This part joins a tyre to a gearmotor shaft on a small school robot used on floors and dry playgrounds. Measured from the tyre's middle plane, outboard positive, the steel D-shaft (2.95 to 3.00 mm, 2.5 over the flat) has a shoulder at -2.5 and its tip at 5.8; the tyre offers a groove 34.4 mm in diameter and 8.2 wide between beads of 26.4 mm bore; a fixed gearbox cover fills a 20 mm circle up to -2.1, with a 7 mm notch round the shaft; and an optical sensor at radius 8.6, centred at -5.75, looks outward for at least 20 light-dark changes a turn, 2 to 3 mm away. It carries 26 N radially and 28 mN m, must go on and off by hand, may reach from -10 to 9.5, and is needed 20,000 times a year.

The hub must wrap round a fixed gearbox, yet grip a shaft whose size varies by 0.05 mm. I mould it in white ABS, which reflects well and springs a little, in a two-plate tool parted at the rim's disc.

A drum of 21.6 mm bore ends at -2, just short of the cover; only its teeth reach round the 20 mm circle, and they clear it by about 0.85 mm. Inside the drum, a tapered boss, 5.4 mm at its tip, passes the notch and stops on the shaft's shoulder. Only its last 2 mm grips, at 2.91 mm, gauged to +0.02 and -0.05 since the moulded bore varies too: 0.02 to 0.14 tight. The rest of the bore guides at 3.06, and a 1 mm slit lets the boss open.

The 35 mm rim stretches the tyre by 0.6 mm. It is a 0.9 mm disc with twelve staggered lugs on each side, since a solid ring 8.2 mm wide would sink and cool slowly. Twelve inboard teeth, as wide as their gaps, give 24 changes a turn at about 2.3 mm from the sensor.

CAD program (FreeCAD, mm):

```python
"""Hub."""

import FreeCAD as App
import Part
from FreeCAD import Vector
from math import cos, pi, radians, sin, sqrt, tan

TRACK = 91
DRAFT = 1
FINE_DRAFT = 0.6
LEAD_IN = 0.3
SHAFT_D = 3
SHAFT_FLAT = 2.5
FLAT_FROM = 1
MOTOR_Y = 42  # gearbox faces from the middle of the robot
HUB_D, HUB_BORE, HUB_FACE, HUB_W, WEB_T = 26.4, 21.6, 6, 13.4, 2
RIM_D, RIM_W, DISC_T, LUG_W = 35, 8.2, 0.9, 4
TEETH, TOOTH_ANGLE, DRUM_END = 12, 15, -2  # encoder teeth
BOSS_D, BOSS_TIP_D = 7.5, 5.4
BOSS_END = MOTOR_Y + FLAT_FROM - TRACK / 2  # the boss seats on the shoulder at the end of the shaft's flat
SLIT_W, SLIT_R, EYE_DEPTH = 1, 7.2, 0.1
SHAFT_PRESS, SHAFT_PLAY, GRIP_L, RELIEF_R, RELIEF_AT = 0.09, 0.06, 2, 0.4, (1.15, -0.65)
GRIP_TOP = BOSS_END + GRIP_L
ORIGIN, X_AXIS, Z_AXIS = Vector(0, 0, 0), Vector(1, 0, 0), Vector(0, 0, 1)


def lean(height, angle=DRAFT):
    return height * tan(radians(angle))


def polar(r, angle):
    return r * cos(radians(angle)), r * sin(radians(angle))


def rounded_wire(points, radii):
    """A closed wire through the points; radii maps a corner's index to its fillet radius."""
    ends, arcs = [], []
    for i, p in enumerate(points):
        if i not in radii:
            ends.append((p, p))
            arcs.append(None)
            continue
        a = (points[i - 1] - p).normalize()
        b = (points[(i + 1) % len(points)] - p).normalize()
        half = a.getAngle(b) / 2
        r = radii[i]
        start, end = p + a * (r / tan(half)), p + b * (r / tan(half))
        middle = p + (a + b).normalize() * (r / sin(half) - r)
        ends.append((start, end))
        arcs.append(Part.Arc(start, middle, end).toShape())
    edges = []
    for i, arc in enumerate(arcs):
        if arc:
            edges.append(arc)
        edges.append(Part.LineSegment(ends[i][1], ends[(i + 1) % len(ends)][0]).toShape())
    return Part.Wire(edges)


def drafted(plan, z, height, angle=DRAFT, radii={}):
    """A prism from z on a counter-clockwise convex plan, narrowing by the angle."""
    inset = lean(abs(height), angle)
    base = [Vector(x, y, z) for x, y in plan]
    top = []
    for i, p in enumerate(base):
        n1 = Z_AXIS.cross((p - base[i - 1]).normalize())
        n2 = Z_AXIS.cross((base[(i + 1) % len(base)] - p).normalize())
        top.append(p + (n1 + n2) * (inset / (1 + n1.dot(n2))) + Vector(0, 0, height))
    top_radii = {i: r - inset for i, r in radii.items()}
    return Part.makeLoft([rounded_wire(base, radii), rounded_wire(top, top_radii)], True, True)


def d_section(d, across_flat, z):
    """The shaft's section, with its flat toward -y."""
    y = d / 2 - across_flat
    x = sqrt((d / 2) ** 2 - y ** 2)
    arc = Part.Arc(Vector(x, y, z), Vector(0, d / 2, z), Vector(-x, y, z)).toShape()
    flat = Part.LineSegment(Vector(-x, y, z), Vector(x, y, z)).toShape()
    return Part.Face(Part.Wire([arc, flat]))


def bore_lead_in():
    """A cone round the bore's mouth that spares the flat, whose square edge is the seat for the shaft's shoulder."""
    r = (SHAFT_D - SHAFT_PRESS) / 2
    cone = Part.makeCone(r + LEAD_IN, r - 0.1, LEAD_IN + 0.1, Vector(0, 0, BOSS_END))
    flat_y = r - SHAFT_FLAT + SHAFT_PRESS
    return cone.cut(Part.makeBox(BOSS_D, BOSS_D, BOSS_D,
                                 Vector(-BOSS_D / 2, flat_y - BOSS_D, BOSS_END - BOSS_D / 2)))


def rim_lug():
    """One lug of the rim, under the disc, bevelled so that the tyre slips over it."""
    root, tip = HUB_D / 2 - 0.6, RIM_D / 2 - 0.1
    plan = [(root, -LUG_W / 2), (tip, -LUG_W / 2), (tip, LUG_W / 2), (root, LUG_W / 2)]
    lug = drafted(plan, 0, -RIM_W / 2, radii={1: 1.7, 2: 1.7})
    bevel = Part.makePolygon([Vector(x, -LUG_W, z) for x, z in (
        (tip - 2.5, -RIM_W / 2), (tip, -RIM_W / 2), (tip, 1.1 - RIM_W / 2), (tip - 2.5, -RIM_W / 2))])
    return lug.cut(Part.Face(bevel).extrude(Vector(0, 2 * LUG_W, 0)))


tooth_end = HUB_FACE - HUB_W

# Drum, web, boss and the rim's disc; the mould parts at the disc's inner face
section = [(0, BOSS_END), (BOSS_TIP_D / 2, BOSS_END), (BOSS_D / 2, HUB_FACE - WEB_T), (HUB_BORE / 2 - lean(6), HUB_FACE - WEB_T),
           (HUB_BORE / 2, DRUM_END), (HUB_D / 2, DRUM_END), (HUB_D / 2 + lean(6), -DISC_T / 2), (RIM_D / 2, -DISC_T / 2),
           (RIM_D / 2, DISC_T / 2), (HUB_D / 2 + lean(6), DISC_T / 2), (HUB_D / 2, HUB_FACE),
           (BOSS_D / 2, HUB_FACE), (BOSS_D / 2, HUB_FACE - EYE_DEPTH), (0, HUB_FACE - EYE_DEPTH)]
profile = rounded_wire([Vector(x, 0, z) for x, z in section], {2: 1, 3: 1, 10: 0.7})
hub = Part.Face(profile).revolve(ORIGIN, Z_AXIS, 360)

# Twelve lugs on each side of the disc carry the tyre; the outer ones stand between the inner ones
pitch = 360 / TEETH
inner_lug = rim_lug()
outer_lug = inner_lug.rotated(ORIGIN, X_AXIS, 180)
lugs = [inner_lug.rotated(ORIGIN, Z_AXIS, i * pitch) for i in range(TEETH)]
lugs += [outer_lug.rotated(ORIGIN, Z_AXIS, (i + 0.5) * pitch) for i in range(TEETH)]

# Encoder teeth, half of their pitch wide
tooth = drafted([polar(r, a) for r, a in ((HUB_BORE / 2 + 0.15, -TOOTH_ANGLE / 2), (HUB_D / 2, -TOOTH_ANGLE / 2),
                                          (HUB_D / 2, TOOTH_ANGLE / 2), (HUB_BORE / 2 + 0.15, TOOTH_ANGLE / 2))],
                DRUM_END, tooth_end - DRUM_END)
teeth = [tooth.rotated(ORIGIN, Z_AXIS, i * pitch) for i in range(TEETH)]
hub = hub.multiFuse(lugs + teeth).removeSplitter()

# D-bore for the 3 mm N20 shaft: a press fit in the boss's end, with its two corners rounded out, and a close guide from there on
grip = d_section(SHAFT_D - SHAFT_PRESS, SHAFT_FLAT - SHAFT_PRESS, BOSS_END).extrude(Vector(0, 0, GRIP_L))
reliefs = [Part.makeCylinder(RELIEF_R, GRIP_L, Vector(side * RELIEF_AT[0], RELIEF_AT[1], BOSS_END)) for side in (-1, 1)]
hub = hub.cut(grip.multiFuse(reliefs).removeSplitter())
guide = d_section(SHAFT_D + SHAFT_PLAY, SHAFT_FLAT + SHAFT_PLAY, GRIP_TOP).extrude(Vector(0, 0, HUB_FACE - GRIP_TOP))
hub = hub.cut(guide)
hub = hub.cut(bore_lead_in())

# A slit lets the boss spring; it has draft both ways from where the mould's pins meet
slit = [(-SLIT_W / 2, 0), (SLIT_W / 2, 0), (SLIT_W / 2, SLIT_R), (-SLIT_W / 2, SLIT_R)]
for end in (BOSS_END, HUB_FACE):
    hub = hub.cut(drafted(slit, GRIP_TOP, end - GRIP_TOP, -FINE_DRAFT))

result = hub.removeSplitter()
Part.show(result)
```
